- Closes the gap round a robot joint against dust and splashed coolant, and can be pushed aside onto the housing to reach the screws behind it.
- It sits on a slit plastic ring, 113.6 mm across, and must draw that slit shut.
- Its groove is 3.7 mm wide: on one side the housing's mouth, on the other the plastic ring's lip, 0.8 mm thick.
- It has to press that lip lightly against a turning flange. Only the lip may slide, at up to 180°/s, and pressure must end before the lip is worn through.
- The housing is 116 mm across, and the ring must pass over it. It may stand up to 1 mm proud.
- Some grease may reach it.
- Quantity: 4,500 a year.

This ring is both seal and spring, so its width matters most. Cut 4.2 mm wide for a 3.7 mm groove, it is squeezed by 0.5 mm. That is less than the 0.8 mm lip, so the pressure is gone before wear can get through.

Soft NBR of 40 Shore A keeps the push low, at roughly 0.2 MPa for 12% of squeeze, and it tolerates grease. A harder rubber would press the lip harder and add drag.

The bore is 112.6 mm against a seat of 113.6 mm. This 1% of stretch closes the slit and holds the ring in place. Passing over the 116 mm housing takes only 3%. The outside is cut at 116 mm, so the 1.7 mm section stands about 0.5 mm proud once stretched. Squeezed in its groove it can only bulge outward, to about 1.9 mm thick, and then stands about 0.7 mm proud, within the 1 mm allowed.

A plain rectangular section can be sliced from rubber tube on a lathe, with no mould.

CAD program (CadQuery, mm):

```python
"""Large flat ring."""

import cadquery as cq

SHOULDER_SIDE = 135.85  # upper arm beside axis 1
SLIDE_LIP = 0.8
FLAT_RING = 1.2
FLAT_SQUEEZE = 0.11  # the share of the flat ring's width that the seam takes: less than the slide ring's lip can lose by wear

LARGE = dict(r=58, out=SHOULDER_SIDE - 66.65, seam=8, flange_rim=3.5, flat_tight=0.5)


def flat_ring_sizes(r, out, seam, flange_rim, flat_tight):
    """Drawn as cut. Stretched over the slide ring, it draws the slit shut and presses the lip on the output flange's rim; both stay with the housing, so only the PTFE slides."""
    end = seam - out  # the housing's mouth
    lip, inner = flange_rim - out + SLIDE_LIP, r - FLAT_RING - flat_tight
    middle, wide = (lip + end) / 2, round((end - lip) / (1 - FLAT_SQUEEZE), 1)
    return inner, r, middle - wide / 2, middle + wide / 2


inner, outer, low, high = flat_ring_sizes(**LARGE)

result = (
    cq.Workplane("XY", origin=(0, 0, low))
    .circle(outer)
    .circle(inner)
    .extrude(high - low)
)
```
